A sprung cord lifts the wearer's right arm through this hinged piece. It turns in a fork 14.2 mm wide on two bushes, 8 mm outside and 4 mm long with 1 mm flanges. In front, two M4 screws 18 and 33 mm from the hinge hold an 18 × 5 mm arm bar, loaded at 200 mm with 29.4 N, which acts 91 mm inward of this piece's middle and so adds 2.7 N m sideways. Behind, a screw moves a slider: 8.9 mm barrel, 6 mm fin below. The cord pulls a 3 mm thick link on the fin's pin with up to 253 N, 19 to 41 mm behind the hinge, then runs past it. The barrel reaches 12 mm ahead of that pin and 4 mm behind; the screw's journal adds 6 mm, and an M3 cross screw in its groove, 48 mm behind the hinge and 5.2 mm below the journal's axis, keeps it. A 6 mm wide stop, 2.7 mm into the outer side, halts the bar at 90, 120 and 150 degrees from the strut; in a fourth place, 10 mm from the hinge, it holds the bar down at 30 degrees while the cuff is put on or taken off. Help should peak near 90. Yearly: 500.

The fork sets the width: 12 mm, plus two 1 mm flanges, leaves 0.2 mm of play. I mill the piece from 7075 plate, as the teeth and lips are small and well loaded.

The lever is cranked 33 degrees against the bar, which puts the strongest help at 96 degrees. Its 9 mm bore starts 7 mm behind the hinge, where the barrel's front stands at the lightest setting. The lever ends at 41 + 4 + 6 = 51 mm.

A 6.2 mm slot lets the fin travel. A 3.6 mm channel takes the cord through the hub, in the 4 mm between the bushes.

The bar lies in a seat 5 mm deep with 0.15 mm a side. Its screws, 15 mm apart, share 29.4 × 174.5 / 15 = 342 N each way. Sideways, 2.7 N m over the 8 mm between the bushes' middles puts about 340 N, or 10.5 MPa, on the 8 mm bore round each bush.

Flat-faced teeth on the lower edge meet the stop.

CAD program (FreeCAD, mm):

```python
"""Rocker right."""

import FreeCAD as App
import Part
from FreeCAD import Vector
from math import atan2, cos, degrees, hypot, radians, sin, tan

RIGHT, LEFT = 1, -1  # times y: toward the wearer's middle
BUSH_D = 8
OPENING = 150
CRANK = 33
LEVER_TILT = OPENING - 90 - CRANK
ROCKER_W, LEVER_L, LEVER_TOP, LEVER_FOOT, NOSE_L, NOSE_H = 12, 51, 7.5, -8.5, 40, 21.4
GUIDE_D, GUIDE_END, SLOT_END, SLOT_W, SLOT_FLOOR, ROPE_FLOOR, ROPE_RELIEF = 9, -7, -15, 6.2, -2, -5, 8
CHANNEL_W, CHANNEL_FROM, CHANNEL_FLOOR = 3.6, -12, -0.3  # the rope's way through the hub, between the bushes
RAMP_X, RAMP_L, RAMP_ANGLE, RAMP_R = 16.5, 12, 15, 10  # the channel's floor curves away from the rope, round the bar's seat
WEB_FROM, WEB_KNEE = -47, (-43, -10.5)  # the web under the lever, which covers the ends of the link's pin at all but the lightest settings
SADDLE_R, EDGE_R = 25, {-1: 2, 1: 1}  # between lever and nose; the upper edge's outer and inner side
WINDOW, WINDOW_W = (-42, -20), 3
KEEPER_X, KEEPER_Z = -48, -5.2
STOPS = {150: 26.5, 120: 21, 90: 15.5}  # upper limit: the pin's distance from the pivot
PARK = 30
HUB_FOOT, PARK_TOOTH_X, PARK_TOOTH_BACK = -10.5, 6.8, 24  # the hub's lower edge backs its tooth; that edge's end, and where it runs out along the nose
PARK_POCKET, PARK_R = (5.8, 7), 1.6  # how near the pivot and how far ahead of the pin its pocket ends
STOP_W = 6
SELECTOR_ANGLE = 57  # below the rearward direction
TOOTH_TIP, TOOTH_ROOT, TOOTH_R = 2.6, 5.4, 2.6  # the stop faces, outward and inward from the pin's middle
GULLET_ROOT, GULLET_R = 3.9, 1.6  # the middle gullet is shallow, and leaves a back to the lowest limit's tooth
TRACK_W, TRACK_DEPTH, TRACK_SPAN = 7, 2.9, (105, 168)
BAR_W = 18
BAR_T = 5
BAR_PLAY = 0.3
BAR_SCREWS = (18, 33)


def polar(r, angle):
    return r * cos(radians(angle)), r * sin(radians(angle))


def turned(x, y, angle):
    return polar(hypot(x, y), degrees(atan2(y, x)) + angle)


def upright(place, y=0):
    """The point (x, z) at that y."""
    return Vector(place[0], y, place[1])


def outline(corners, y=0):
    """An upright face of corners (x, z) or (x, z, radius), at that y."""
    bends = []
    for i, (x, z, *radius) in enumerate(corners):
        corner = Vector(x, y, z)
        if radius:
            r = radius[0]
            before = (upright(corners[i - 1], y) - corner).normalize()
            after = (upright(corners[(i + 1) % len(corners)], y) - corner).normalize()
            half = before.getAngle(after) / 2
            inward = (before + after).normalize()
            run = r / tan(half)
            bends.append((corner + before * run, corner + inward * (r / sin(half) - r), corner + after * run))
        else:
            bends.append((corner,))
    edges = []
    for bend, following in zip(bends, bends[1:] + bends[:1]):
        if len(bend) == 3:
            edges.append(Part.Arc(*bend).toShape())
        edges.append(Part.LineSegment(bend[-1], following[0]).toShape())
    return Part.Face(Part.Wire(edges))


def slot(a, b, width, way):
    """A round-ended slot between the end centres a and b, as deep as the vector way."""
    ahead = (b - a).normalize() * (width / 2)
    out = ahead.cross(way).normalize() * (width / 2)
    edges = [
        Part.LineSegment(a + out, b + out).toShape(),
        Part.Arc(b + out, b + ahead, b - out).toShape(),
        Part.LineSegment(b - out, a - out).toShape(),
        Part.Arc(a - out, a - ahead, a + out).toShape(),
    ]
    return Part.Face(Part.Wire(edges)).extrude(way)


def hole(x, z, radius):
    """A hole across the whole width."""
    return Part.makeCylinder(radius, 2 * ROCKER_W, Vector(x, -ROCKER_W, z), Vector(0, 1, 0))


def stop_face(limit, r, ahead=-STOP_W / 2):
    """A point of the rocker's face that meets the stop pin at that limit, r from the pivot."""
    return turned(r, ahead, 180 + SELECTOR_ANGLE - LEVER_TILT + OPENING - limit)


def park_pocket():
    """Corners of the room in which the stop pin lies when the bar is parked."""
    near, ahead = PARK_POCKET
    return [(*stop_face(PARK, *corner), PARK_R) for corner in ((near,), (STOPS[90],), (STOPS[90], ahead), (near, ahead))]


def on_nose(side, z):
    """Where the nose's upper (1) or lower (-1) edge comes to the height z."""
    return (z * cos(radians(CRANK)) - side * NOSE_H / 2) / sin(radians(CRANK)), z


def rocker_corners():
    tip = lambda limit: (*stop_face(limit, STOPS[limit] + TOOTH_TIP), 0.5)
    gullet = lambda limit, root, radius: (*stop_face(limit, STOPS[limit] - root), radius)
    teeth = [tip(150), gullet(150, TOOTH_ROOT, TOOTH_R), tip(120), gullet(120, GULLET_ROOT, GULLET_R), tip(90)]
    return [(-LEVER_L, LEVER_FOOT), (WEB_FROM, LEVER_FOOT, 5), (*WEB_KNEE, 3), *teeth, (stop_face(90, -HUB_FOOT)[0], HUB_FOOT, TOOTH_R),
            (PARK_TOOTH_X, HUB_FOOT, 1), (*turned(PARK_TOOTH_BACK, -NOSE_H / 2, CRANK), SADDLE_R), (*turned(NOSE_L, -NOSE_H / 2, CRANK), 7), (*turned(NOSE_L, NOSE_H / 2, CRANK), 7), (*on_nose(1, LEVER_TOP), SADDLE_R), (-LEVER_L, LEVER_TOP)]


def crest_blend(y, radius):
    """What rounding takes off the upper edge on that side, run out past both ends."""
    start = -LEVER_L - 6
    x = on_nose(1, LEVER_TOP)[0] - SADDLE_R * tan(radians(CRANK / 2))
    point = lambda out, up: Vector(start, y * (ROCKER_W / 2 + out), LEVER_TOP + up)
    bulge = radius * (cos(radians(45)) - 1)
    section = Part.Face(Part.Wire([
        Part.Arc(point(-radius, 0), point(bulge, bulge), point(0, -radius)).toShape(),
        *Part.makePolygon([point(0, -radius), point(radius, -radius), point(radius, radius), point(-radius, radius), point(-radius, 0)]).Edges,
    ]))
    along = Vector(x - start, 0, 0)
    centre, axis = Vector(x, 0, LEVER_TOP + SADDLE_R), Vector(0, -1, 0)
    lever = section.extrude(along)
    section = section.translated(along)
    saddle = section.revolve(centre, axis, CRANK)
    nose = section.rotated(centre, axis, CRANK).extrude(upright(polar(NOSE_L, CRANK)))
    return lever.multiFuse([saddle, nose])


side = RIGHT

rocker = outline(rocker_corners(), -ROCKER_W / 2).extrude(Vector(0, ROCKER_W, 0))
for y, radius in EDGE_R.items():
    rocker = rocker.cut(crest_blend(y, radius))

# the slider's guide
rocker = rocker.cut(Part.makeCylinder(GUIDE_D / 2, LEVER_L, Vector(GUIDE_END, 0, 0), Vector(-1, 0, 0)))

# slot for its fin, and the rope's way past the nose
down = Vector(0, 0, -20)
rocker = rocker.cut(slot(Vector(-LEVER_L - SLOT_W, 0, SLOT_FLOOR), Vector(SLOT_END, 0, SLOT_FLOOR), SLOT_W, down))
rocker = rocker.cut(slot(Vector(NOSE_L, 0, SLOT_FLOOR), Vector(ROPE_RELIEF, 0, SLOT_FLOOR), SLOT_W, down))

# the link lies here when the arm hangs
rocker = rocker.cut(Part.makeBox(2 * LEVER_L, SLOT_W, 20, Vector(-LEVER_L, -SLOT_W / 2, ROPE_FLOOR - 20)))

rocker = rocker.cut(slot(Vector(NOSE_L, 0, CHANNEL_FLOOR), Vector(CHANNEL_FROM, 0, CHANNEL_FLOOR), CHANNEL_W, down))
run, rise = polar(RAMP_L, RAMP_ANGLE)
ramp = [(ROPE_RELIEF, CHANNEL_FLOOR), (RAMP_X, CHANNEL_FLOOR, RAMP_R), (RAMP_X + run, CHANNEL_FLOOR + rise), (RAMP_X + run, ROPE_FLOOR), (ROPE_RELIEF, ROPE_FLOOR)]
rocker = rocker.cut(outline(ramp, -CHANNEL_W / 2).extrude(Vector(0, CHANNEL_W, 0)))

# the window shows the setting
rocker = rocker.cut(slot(Vector(WINDOW[0], 0, 0), Vector(WINDOW[1], 0, 0), WINDOW_W, Vector(0, -ROCKER_W, 0)))

# the stop pin's track at the lowest limit, and its park pocket
first, last = (180 + angle for angle in TRACK_SPAN)
middle = (first + last) / 2
inner, outer = [
    [upright(polar(r, angle), -ROCKER_W / 2) for angle in (first, middle, last)]
    for r in (STOPS[90] - TRACK_W / 2, STOPS[90] + TRACK_W / 2)
]
track = Part.Face(Part.Wire([
    Part.Arc(*inner).toShape(),
    Part.Arc(inner[2], upright(turned(STOPS[90], TRACK_W / 2, last), -ROCKER_W / 2), outer[2]).toShape(),
    Part.Arc(*outer[::-1]).toShape(),
    Part.Arc(outer[0], upright(turned(STOPS[90], -TRACK_W / 2, first), -ROCKER_W / 2), inner[0]).toShape(),
]))
for face in (track, outline(park_pocket(), -ROCKER_W / 2)):
    rocker = rocker.cut(face.extrude(Vector(0, TRACK_DEPTH, 0)))

# the bar's seat
rocker = rocker.cut(slot(upright(polar(2 * NOSE_L, CRANK), ROCKER_W / 2), upright(polar(BAR_SCREWS[0], CRANK), ROCKER_W / 2), BAR_W + BAR_PLAY, Vector(0, -BAR_T, 0)))

rocker = rocker.cut(hole(0, 0, BUSH_D / 2))
for r in BAR_SCREWS:
    rocker = rocker.cut(hole(*polar(r, CRANK), 2))  # M4
rocker = rocker.cut(hole(KEEPER_X, KEEPER_Z, 1.5))  # M3 through both lips, so that the screw doesn't pinch the guide
rocker = rocker.removeSplitter()
if side == LEFT:
    rocker = rocker.mirror(Vector(0, 0, 0), Vector(0, 1, 0))

result = rocker
Part.show(result)
```
